The toothed roller that squeezes the crop mat in a forage header is built round this part, which turns in two 6207 bearings (35 x 72 x 17 mm) on swinging arms. Heights are from the lower bearing's lower face; the upper bearing starts at 395 mm. The roller's two end discs, 6 mm thick, are welded on at 37.5 and 323.5 mm. A gear with a 38 mm bore, a 42 mm hub and two keyways 10 mm wide sits at 344.5 mm, with a spacer from it to the upper bearing. Up to the gear, the part travels through plate slots 50 mm wide. A jam brings 657 N m, and 8.1 kN at the teeth, 46 mm below the upper bearing's centre. It works in sap; 150 are made a year.

Welding decides the material. The roller's discs are welded to the shaft, so it is S355, which welds without the hard zones that C45 would form.

It is turned from bright bar. The long middle section is 45 mm, as thick as the 50 mm slots sensibly allow, with 2.5 mm free on each side. Its two ends are the shoulders for the lower bearing and the gear.

The gear's seat is 38 mm, with two 36 mm keyseats. In a jam the keys carry 35 kN over 2 x 26 x 3 mm, 222 MPa; a single key would be overloaded. Between the keyseats a 28 mm core remains. Taken alone it sees 155 MPa in bending and 152 MPa in torsion, about 305 MPa together, under the 335 MPa yield of S355 bar this thick.

Both bearing seats are 35.01 mm for a light press, as the inner rings turn under a load that stands still. Each end has 40 mm of M24 x 2 for a washer and lock nut.

The part in OpenSCAD (millimetres):

```openscad
// Toothed shaft. It stands on its lower end, 39 mm below the lower bearing's lower face; the Z_ constants are heights above the floor.

$fn = 96;

PLATE_T = 12;  // thickness of the top plate
Z_BASE = 85;
Z_TOP = 441;
Z_LID = Z_TOP + PLATE_T;
Z_HIGH_GEAR = 407;
BEARING_6207 = [35, 72, 17];
KEY_W = 10;
KEY_H = 8;
KEY_SEAT = 5;
GEAR_KEY = 36;
AXLE_NUT = 24;
JOURNAL_D = 35;
KEYED_D = 38;
PLAY = 0.04;
GRIP = 0.01;
TOOTHED_HUB = 42;
ROLLER_SEAT = 2.5;
PIVOT_FLANGE_T = 2;
// the swinging arms' faces toward the slotted plates
Z_LOW_ARM = Z_BASE - PIVOT_FLANGE_T - 1;
Z_ARM = Z_LID + PIVOT_FLANGE_T;

// Height at which run i starts.
function run_z(outside, i) = i == 0 ? 0 : run_z(outside, i - 1) + outside[i - 1][1];

// Stacks runs of [diameter, length] that follow each other from z = 0 up, with the outer corners chamfered.
module turned(outside, edge = 0.8) {
    last = len(outside) - 1;
    rotate_extrude()
        polygon([
            [0, 0],
            for (i = [0 : last])
                let (
                    r = outside[i][0] / 2,
                    below = i > 0 ? outside[i - 1][0] / 2 : 0,
                    above = i < last ? outside[i + 1][0] / 2 : 0,
                    z = run_z(outside, i),
                    top = run_z(outside, i + 1)
                )
                each concat(
                    r > below ? [[r - edge, z], [r, z + edge]] : [[r, z]],
                    r > above ? [[r, top - edge], [r - edge, top]] : [[r, top]]
                ),
            [0, run_z(outside, last + 1)]
        ]);
}

module slot(length, width) {
    hull()
        for (x = [-1, 1] * (length - width) / 2)
            translate([x, 0])
                circle(d = width);
}

module keyseats(d, z, length, count = 1) {
    difference() {
        children();
        for (k = [0 : count - 1])
            rotate([0, 0, 180 * k])
                translate([d / 2 - KEY_SEAT, 0, z])
                    rotate([0, 90, 0])
                        linear_extrude(KEY_H)
                            slot(length, KEY_W);
    }
}

LONG_THREAD = 40;
// of the toothed roller
Z_ROLLER_BEARINGS = [Z_LOW_ARM - ROLLER_SEAT - BEARING_6207[2], Z_ARM + ROLLER_SEAT];
Z_ROLLER_SHAFT = Z_ROLLER_BEARINGS[0] + 1 - LONG_THREAD;
Z_ROLLER_KEY = Z_HIGH_GEAR + TOOTHED_HUB / 2;

low = Z_ROLLER_BEARINGS[0];
high = Z_ROLLER_BEARINGS[1];
width = BEARING_6207[2];
seat = TOOTHED_HUB - 1;

keyseats(KEYED_D, Z_ROLLER_KEY - Z_ROLLER_SHAFT, GEAR_KEY, 2)
    turned([
        [AXLE_NUT, LONG_THREAD],
        [JOURNAL_D + GRIP, width - 1],
        [45, Z_HIGH_GEAR - low - width],
        [KEYED_D - PLAY / 2, seat],
        [JOURNAL_D + GRIP, high + width - 1 - Z_HIGH_GEAR - seat],
        [AXLE_NUT, LONG_THREAD]
    ]);
```
